The soft body of a 6 m park dinosaur needs a rib in mid torso to hold its foam in shape. The foam's hollow there is an upright oval, 756 mm wide, with half circles above and below and 280 mm of straight side between them. The foam is glued to the rib. Measured from the oval's centre, level rods that lead to the welded steel frame cross behind the rib 211 mm below and 177 mm above, and are welded to it on both flanks. Flat bars 16 mm wide run lengthwise against its inside at top, bottom and the middle of each flank. A visitor may lean on the flank with 500 N, shared by two ribs, so this one takes 250 N inward at mid height. We build 120 a year.

The rib has to fill the foam's hollow and take 250 N between two supports 388 mm apart. I bend it from round S235 rod, which needs no tool of its own shape and welds directly to the frame's rods.

The diameter follows from the lean. With the ends held in direction by the rest of the ring, the moment is 250 × 0.388 / 8 = 12 N m. A 10 mm rod then sees about 123 MPa. An 8 mm rod would see 241 MPa, above the steel's yield. The ends are only partly held, so the real stress is higher, but the flank bar passes some load on to the next ribs.

The rod's middle line has a radius of 373 mm, which puts its outside at the foam's 378 mm. The ring starts and ends in the middle of one straight side, with a 1 mm gap for the butt weld. There the two ends meet in line, and the flank bar backs the joint.

CAD program (FreeCAD, mm):

```python
"""Torso hoop 3."""

import FreeCAD as App
import Part
from FreeCAD import Vector

TORSO_ROOM = [(-1175, 125, 1500, 30), (-1070, 170, 1468, 28), (-970, 228, 1435, 30), (-620, 288, 1380, 220), (-220, 340, 1402, 280), (190, 378, 1428, 280),
              (500, 385, 1450, 280), (850, 345, 1478, 280), (1200, 275, 1535, 130), (1330, 250, 1550, 100), (1420, 200, 1585, 70), (1500, 182, 1615, 50)]
NECK_ROOM = [(-1620, 92, 1640, 64), (-1530, 98, 1635, 90), (-1400, 100, 1592, 80), (-1190, 125, 1522, 60), (-990, 150, 1500, 60)]
HEAD_ROOM = [(-2020, 40, 1606, 60), (-1960, 62, 1625, 90), (-1875, 80, 1640, 90), (-1790, 90, 1660, 110), (-1705, 92, 1660, 100), (-1570, 92, 1645, 60)]
TAIL_ROOMS = [[(1310, 200, 1560, 100), (1620, 172, 1584, 70), (1860, 146, 1596, 40), (2030, 138, 1610, 20), (2090, 116, 1622, 16), (2160, 94, 1638, 16)],
              [(2020, 110, 1625, 16), (2290, 100, 1631, 16), (2560, 84, 1644, 16), (2770, 82, 1648, 10), (2845, 48, 1646, 10)],
              [(2755, 62, 1645, 10), (2960, 52, 1650, 10), (3060, 34, 1644, 10)]]
CAGES = {"torso": (10, 10), "neck": (8, 10), "head": (6, 6), "tail 1": (10, 12), "tail 2": (8, 10), "tail 3": (6, 6)}  # rod of hoops and stays
HOOPS = {"torso": TORSO_ROOM[3:8], "neck": NECK_ROOM[2:4], "head": HEAD_ROOM[2:5:2], "tail 1": TAIL_ROOMS[0][1:3], "tail 2": TAIL_ROOMS[1][1:3], "tail 3": TAIL_ROOMS[2][1:2]}
HOOP_GAP = 1


def hoop_sizes(part, k):
    """Rod, radius of its middle line and straight side of a hoop that lies against the foam."""
    rod = CAGES[part][0]
    return rod, HOOPS[part][k][1] - rod / 2, HOOPS[part][k][3]


def bent_rod(path, d):
    first = path.Edges[0]
    start = first.valueAt(first.FirstParameter)
    direction = first.tangentAt(first.FirstParameter)
    profile = Part.Wire([Part.Circle(start, direction, d / 2).toShape()])
    return path.makePipeShell([profile], True, False)


def hoop_path(part, k):
    """An oval ring, bent from the middle of one straight side and butt welded there."""
    _, radius, straight = hoop_sizes(part, k)
    path = [
        Part.LineSegment(Vector(radius, 0, 0), Vector(radius, straight / 2, 0)),
        Part.Arc(Vector(radius, straight / 2, 0), Vector(0, straight / 2 + radius, 0), Vector(-radius, straight / 2, 0)),
        Part.LineSegment(Vector(-radius, straight / 2, 0), Vector(-radius, -straight / 2, 0)),
        Part.Arc(Vector(-radius, -straight / 2, 0), Vector(0, -straight / 2 - radius, 0), Vector(radius, -straight / 2, 0)),
        Part.LineSegment(Vector(radius, -straight / 2, 0), Vector(radius, -HOOP_GAP, 0)),
    ]
    return Part.Wire([curve.toShape() for curve in path])


part = "torso"
k = 2

result = bent_rod(hoop_path(part, k), hoop_sizes(part, k)[0])
Part.show(result)
```
